We need the main fin block of an air-cooled processor sink, 50,000 a year. It passes about 320 W into 18.5 l/s of air at 40 °C, with no more than 20 Pa of friction.

Measure from the block's centre, x across the air and y along it. Sixteen 6 mm copper pipe legs run through it: at x = ±31.3 for y = ±5.6 and ±28, and at x = ±32.3 for y = ±16.8 and ±39.2. There is 100 mm of height along the pipes.

A fan housing slides over each end. Its pads guide the block at x = ±60.15 and its ribs seat at y = ±47. Its sprung hooks reach in to x = ±59.45 and pull on an edge at y = ±41.3; removing a housing takes about 45 N. A screwdriver passes along the pipes' direction at x = ±32, y = ±51 and needs 6 mm of radius.

Fifty plates of aluminium 1050-H14, 0.4 mm thick at 2 mm pitch, fill the 100 mm. The 1.6 mm gaps give 1.9 m/s and 12 x 1.9e-5 x 0.094 x 1.9 / 0.0016² = 16 Pa, inside the limit.

A progressive die makes every plate alike. Holes of 5.9 mm press onto the 6 mm pipes, and each collar reaches the next plate, so it sets the pitch as well as passing the heat.

The plates are 120 x 94 mm, which leaves 0.15 mm at each guide pad. Notches 1 mm deep take the hooks. Folded flanges start right at the notch's edge and lock plate to plate, so a hook pulls on a closed wall instead of thin single edges. The corners slope at 20° over 1.6 mm to spread the hooks as a housing goes on. Four shallow reliefs, cut back to y = ±45, let the screwdriver past.

The model, in build123d:

```python
"""Fin stack. x and y run from the block's centre; z runs along the pipes from the first plate's outer face."""

from math import copysign, radians, tan
from build123d import *

FIN_W, FIN_L, FIN_T, FIN_PITCH = 120, 94, 0.4, 2
FIN_COUNT = 50
FIN_HOLE = 5.9
NOTCH_AT, NOTCH_W, NOTCH_DEEP = 41.3, 1.6, 1  # seats of the housings' hooks
LEAD_IN, LEAD_L = 20, 1.6  # angle and length of the slopes at a fin's corners, which lead a housing on
DRIVER_R = 6  # radius that the screwdriver needs past the fins
PIPE_PITCH = 11.2
PIPE_X = (31.3, 32.3, 31.3, 32.3)
STUD_X, STUD_Z = 32, 51  # where the screwdriver passes, in x and y
PIPE_HOLES = [(sx * x, sz * (k + 0.5) * PIPE_PITCH) for k, x in enumerate(PIPE_X) for sx in (-1, 1) for sz in (-1, 1)]
FLANGES = [[(sx * FIN_W / 2, sz * NOTCH_AT), (sx * FIN_W / 2, sz * (FIN_L / 2 - LEAD_L))] for sx in (-1, 1) for sz in (-1, 1)]


def fin_outline(width, notched):
    """Corners (x, y, radius) of a fin."""
    x, y = width / 2, FIN_L / 2
    notch = [(x, NOTCH_AT - NOTCH_W, 0), (x - NOTCH_DEEP, NOTCH_AT - NOTCH_W, 0.3), (x - NOTCH_DEEP, NOTCH_AT, 0.3), (x, NOTCH_AT, 0)]
    lead_in = [(x, y - LEAD_L, 0), (x - LEAD_L * tan(radians(LEAD_IN)), y, 0.5)]
    relief = [(STUD_X + 5.5, y, 1), (STUD_X + 2, STUD_Z - DRIVER_R, 2), (STUD_X - 2, STUD_Z - DRIVER_R, 2), (STUD_X - 5.5, y, 1)]
    quarter = (notch + lead_in if notched else [(x, y, 1)]) + relief
    half = [(u, -v, r) for u, v, r in quarter[::-1]] + quarter
    return half + [(-u, -v, r) for u, v, r in half]


def rounded(corners):
    """A face from corners (x, y, radius)."""
    with BuildSketch() as face:
        Polygon(*[c[:2] for c in corners], align=None)
        for x, y, r in corners:
            if r:
                fillet(face.vertices().sort_by_distance((x, y, 0))[0], r)
    return face.sketch


outline = fin_outline(FIN_W, True)
count = FIN_COUNT
collars_to = FIN_COUNT * FIN_PITCH
flanges = FLANGES
collar_t = FIN_T

with BuildSketch() as plate:
    add(rounded(outline))
    with Locations(*PIPE_HOLES):
        Circle(FIN_HOLE / 2, mode=Mode.SUBTRACT)
with BuildSketch() as spacers:
    with Locations(*PIPE_HOLES):
        Circle(FIN_HOLE / 2 + collar_t)
        Circle(FIN_HOLE / 2, mode=Mode.SUBTRACT)
    for (x, y0), (_, y1) in flanges:
        with Locations((x - copysign(FIN_T / 2, x), (y0 + y1) / 2)):
            Rectangle(FIN_T, abs(y1 - y0))
plates = [Solid.extrude(plate.face(), (0, 0, FIN_T)).moved(Location((0, 0, k * FIN_PITCH))) for k in range(count)]
with BuildPart() as stack:
    add(plates + [Solid.extrude(face, (0, 0, collars_to)) for face in spacers.faces()])

result = stack.part
```
